A 49 kg counterweight balances the arm of our hand shear, and this bar joins the two. Origin: pivot axis and cutting plane; x is negative toward the weight, y rearward, z up, arm at zero.

The arm's tail has a flat seat at y = 33, from x = -37.5 outward and z = -18 to 54. It has M12 threads at (x, z) = (-80, 33) and (-60, 1), and 10 mm reamed holes at (-102, 14) and (-51, 41).

The weight has a rough cored slot, 24 mm wide, from y = 33 to 57, 62 high and 162 long. Its outer mouth is centred at (-499, 62), and the slot rises 10 degrees toward the pivot. An M12 bolt must pin the bar at (-471, 67); a second presses on it 130 mm from the bar's outer end. The weight's centre is at x = -430.

As the arm swings through 33 degrees, the bar passes a fixed housing that begins at y = 55. We need 300 a year.

Extended toward the pivot, the weight's slot would pass about 80 mm above the arm's tail. The bar therefore has a knee: from the tail it rises at 40 degrees, then falls at 10 along the slot. Cutting that shape from one plate avoids a bend or a weld.

The plate is S355, 20 mm thick. On the seat its back lies at y = 53, 2 mm clear of the housing, so the screws are countersunk and their heads lie 0.3 mm under the face.

At 58 mm high, the bar leaves 4 mm for the rough slot. Stress is low: 480 N x 315 mm / 11,213 mm³ = 13 MPa where it leaves the tail.

Two dowels, 58 mm apart, carry the weight's moment of 480 x 0.353 = 170 Nm. That is 2.9 kN each, or 37 MPa in shear, so the screws only clamp.

The outline is plasma cut, and the holes are drilled afterwards, including a 14 mm one for the weight's pin bolt. The two dowel holes are drilled under size and reamed to 10 mm together with the arm's, with the bar screwed on, so that they line up and the dowels sit tight.

The part in FreeCAD (millimetres):

```python
"""Weight bar. Lies flat, with its front on top: x is the brief's x, y is its z, and z = 0 is the back face, at its y = 53."""

import math
import FreeCAD as App
import Part
from FreeCAD import Vector

TAIL_SOLE = -18
TAIL = [(0, 54), (-89, 56, 4), (-123, 3, 4), (-97, TAIL_SOLE, 8), (0, TAIL_SOLE)]
TAIL_SCREWS, TAIL_DOWELS, TAIL_STEP = [(-80, 33), (-60, 1)], [(-102, 14), (-51, 41)], -37.5  # ISO 8734 10 m6 dowels carry the weight's moment
SINK_D = 27.5  # ISO 10642 M12 heads lie just under the face
BAR_W, BAR_T, BAR_RISE, BAR_FALL, BAR_REACH, KNEE = 58, 20, 40, 10, 303, (-199, 117)
WEIGHT_SLOT = (24, 62)
WEIGHT_SCREWS = (28, 132)  # one bolt pins the bar through a hole, one clamps it


def polar(centre, radius, angle):
    return centre[0] + radius * math.cos(math.radians(angle)), centre[1] + radius * math.sin(math.radians(angle))


def rounded(corners):
    """A face through corners (u, v) or (u, v, radius)."""
    points = [Vector(c[0], c[1], 0) for c in corners]
    path = []
    for i, c in enumerate(corners):
        p = points[i]
        if len(c) > 2:
            back = (points[i - 1] - p).normalize()
            ahead = (points[(i + 1) % len(points)] - p).normalize()
            half = back.getAngle(ahead) / 2
            setback = c[2] / math.tan(half)
            middle = p + (back + ahead).normalize() * (c[2] / math.sin(half) - c[2])
            path.append((p + back * setback, middle, p + ahead * setback))
        else:
            path.append((p,))
    edges = []
    for i, stretch in enumerate(path):
        edges.append(Part.LineSegment(path[i - 1][-1], stretch[0]).toShape())
        if len(stretch) > 1:
            edges.append(Part.Arc(*stretch).toShape())
    return Part.Face(Part.Wire(edges))


BAR_END = polar(KNEE, BAR_REACH, 180 + BAR_FALL)


def weight_bar_outline():
    half, mitre = BAR_W / 2, BAR_W / 2 / math.cos(math.radians((BAR_RISE + BAR_FALL) / 2))
    outer, inner = (polar(KNEE, way * mitre, 90 - (BAR_RISE - BAR_FALL) / 2) for way in (1, -1))
    end, sole, top, slope = TAIL_STEP - 1.5, TAIL_SOLE, TAIL[0][1], math.tan(math.radians(BAR_RISE))
    root = [(inner[0] + (inner[1] - sole) / slope, sole, 10), (end, sole, 3), (end, top, 3), (outer[0] + (outer[1] - top) / slope, top, 15)]
    return rounded([*root, (*outer, 75), polar(BAR_END, half, 90 + BAR_FALL), polar(BAR_END, -half, 90 + BAR_FALL), (*inner, 15)])


BAR_LOCK = polar(polar(BAR_END, WEIGHT_SCREWS[0] - 2, BAR_FALL), (BAR_W - WEIGHT_SLOT[1]) / 2, 90 + BAR_FALL)

bar = weight_bar_outline().extrude(Vector(0, 0, BAR_T))
for x, y in TAIL_SCREWS:
    bar = bar.cut(Part.makeCylinder(13 / 2, BAR_T, Vector(x, y, 0)))
    bar = bar.cut(Part.makeCone(SINK_D / 2, 13 / 2, (SINK_D - 13) / 2, Vector(x, y, 0)))
for x, y in TAIL_DOWELS:
    bar = bar.cut(Part.makeCylinder(10 / 2, BAR_T, Vector(x, y, 0)))
bar = bar.cut(Part.makeCylinder(14 / 2, BAR_T, Vector(*BAR_LOCK, 0)))

result = bar
Part.show(result)
```
